Two of this part close face to face on the end of a nylon pull strap and make a child's grip. The joint plane is the middle of the strap's thickness. Measure from the grip's front end, along the strap, in mm.

The strap is 3 thick and 2.9 wide. Inside the grip it widens to 5.6 between 7 and 9.5, where it ends. It comes out of a slot 3.3 wide in a toy, and the grip's front end must stop against the toy and not enter. Just above the slot the toy has a ledge 3.9 from the joint plane.

A child of six pulls with two fingers, up to 20 N. The grip mustn't open, even when stepped on, and it should look like part of a robot's kit, with some relief on it. We need 400,000 a year.

A T shape lets a finger hook behind each wing, on either side of the stem. The wings span 47.6 mm and the grip is 46 mm long. The front end is 6.4 mm wide, nearly twice the slot, so it stops there. Each half is 3 mm thick, which clears the ledge by 0.9.

A pocket 1.55 mm deep follows the strap's T-shaped end with 0.05 mm round it, so the pull goes into solid shoulders and not into a glue line. At least 1 mm of wall stays over it, even where the relief is sunk.

One tool makes both halves: pegs on one side of the centre line, 1.7 mm across, and matching 1.8 mm holes on the other. Flipped over, the part fits itself, and the joint is then cemented.

The relief is 0.45 mm deep and all on the outer face, so it draws straight out of the tool. A small chamfer round the joint hides any mismatch. ABS is tough and cements well.

The part in CadQuery (millimetres):

```python
"""Handle half. Two alike close on the strap's head, each with pegs on one side and holes on the other."""

import cadquery as cq

SEAT = 0.1
SIDES = (1, -1)
MODULE = 0.6
CORD_BACK = 2.3
CORD_T = 3
ANCHOR = (7, 9.5, 5.6)  # start, end and width of the head inside the handle
CORD_MID = (CORD_BACK - MODULE) / 2
HANDLE = [(0, 3.2), (16, 5.6), (16.6, 4.8), (18, 4.8), (21, 5.8), (24.5, 3.7), (37.6, 3.7, 6.5), (31, 22.3), (35, 23.8), (37.5, 21.8), (46, 6), (44.4, 4.4), (44.4, 0)]
HANDLE_FIELD = [(26, 2.4), (39, 2.4, 7.6), (32.8, 21.6), (34.7, 22.3), (36.4, 21), (44.2, 6.2), (42.8, 4.8), (42.8, 0)]
HANDLE_SHIELD = [(27, 0), (36, 3, 8), (38.5, 4.8), (40, 2.4), (42.8, 2.4), (42.8, 0)]
HANDLE_RIB = [(38.4, 9), (40, 9.4), (38.8, 13.6), (38.9, 15), (37.8, 15.6), (35.6, 19.8), (34.8, 19.4), (36.4, 15), (36.1, 13.9), (37.2, 13.1)]
HANDLE_HORN = [(39.4, 5.6), (40.8, 4), (42.4, 5.6), (42.4, 7.4)]
HANDLE_PANEL = [(1.5, 0), (1.5, 2.4), (15.6, 4.5), (16.4, 3.8), (18.2, 3.8), (20.8, 4.7), (24.4, 2.6), (25, 0)]
HANDLE_SPEAR, HANDLE_GEM = [(4, 0), (15, 3.3), (16.5, 1.4), (19.5, 2.6), (19.5, 0)], [(7.5, 0), (14.5, 1.6), (15.5, 0)]
HANDLE_T, RELIEF, HANDLE_SEAM, HANDLE_EYE, HANDLE_KNOB = 3, 0.45, 0.2, (22.2, 3.6, 2.2, 1), (44, 3, 6.4)  # eye: place and three diameters; knob: place, length, width
HANDLE_PEGS, HANDLE_PEG_D, HANDLE_PEG_L = [(13, 2.6), (37.3, 15)], 1.8, 1.4


def section(points):
    """A closed outline; a third number on a point rounds that corner."""
    outline = [p[:2] for p in points]
    sketch = cq.Sketch().polygon(outline + outline[:1])
    for p in points:
        if len(p) > 2:
            corner = cq.selectors.NearestToPointSelector((p[0], p[1], 0))
            sketch = sketch.reset().vertices(corner).fillet(p[2])
    return sketch.reset()


def level(z):
    return cq.Workplane("XY", origin=(0, 0, z))


def closed(half):
    """The whole outline of a shape that is given on one side of its first axis."""
    return half + [(p[0], -p[1], *p[2:]) for p in half[::-1] if p[1]]


def cord_anchor(grow=0.0):
    start, end, width = ANCHOR
    half = CORD_BACK - CORD_MID + grow
    return closed([(-1, half), (start - grow, half), (start - grow, width / 2 + grow), (end + grow, width / 2 + grow)])


floor, (eye, ring_d, pupil_d, dot_d), (knob, knob_l, knob_w) = HANDLE_T - RELIEF, HANDLE_EYE, HANDLE_KNOB

part = level(0).placeSketch(section(closed(HANDLE))).extrude(HANDLE_T)
part = part.faces(">Z").edges().chamfer(0.3)
part = part.faces("<Z").edges().chamfer(HANDLE_SEAM)
for field in (HANDLE_FIELD, HANDLE_PANEL):
    part = part.cut(level(floor).placeSketch(section(closed(field))).extrude(RELIEF))

# The relief: a shield, a spear with a sunk gem, a rib and a horn on each wing, an eye, and a knob in the notch
for raised in (closed(HANDLE_SHIELD), closed(HANDLE_SPEAR), *([(x, s * y) for x, y in shape] for shape in (HANDLE_RIB, HANDLE_HORN) for s in SIDES)):
    part = part.union(level(floor).placeSketch(section(raised)).extrude(RELIEF))
part = part.cut(level(HANDLE_T).placeSketch(section(closed(HANDLE_GEM))).extrude(-RELIEF / 2))

eye_plane = cq.Workplane("XY", origin=(eye, 0, floor))
part = part.union(eye_plane.circle(ring_d / 2).circle(pupil_d / 2).extrude(RELIEF))
part = part.union(cq.Workplane("XY", origin=(eye, 0, floor)).circle(dot_d / 2).extrude(RELIEF))

boss = (
    cq.Workplane("XY", origin=(knob, 0, 0))
    .ellipse(knob_l / 2, knob_w / 2)
    .extrude(HANDLE_T)
    .faces(">Z")
    .edges()
    .fillet(0.6)
)
part = part.union(boss)
part = part.cut(level(0).placeSketch(section(cord_anchor(0.05))).extrude(CORD_T / 2 + SEAT / 2))

for x, y in HANDLE_PEGS:
    pin = (
        cq.Workplane("XY", origin=(x, y, 0))
        .circle((HANDLE_PEG_D - SEAT) / 2)
        .extrude(-HANDLE_PEG_L)
        .faces("<Z")
        .edges()
        .chamfer(0.2)
    )
    hole = cq.Workplane("XY", origin=(x, -y, 0)).circle(HANDLE_PEG_D / 2).extrude(HANDLE_PEG_L + 0.1)
    part = part.union(pin).cut(hole)

result = part
```
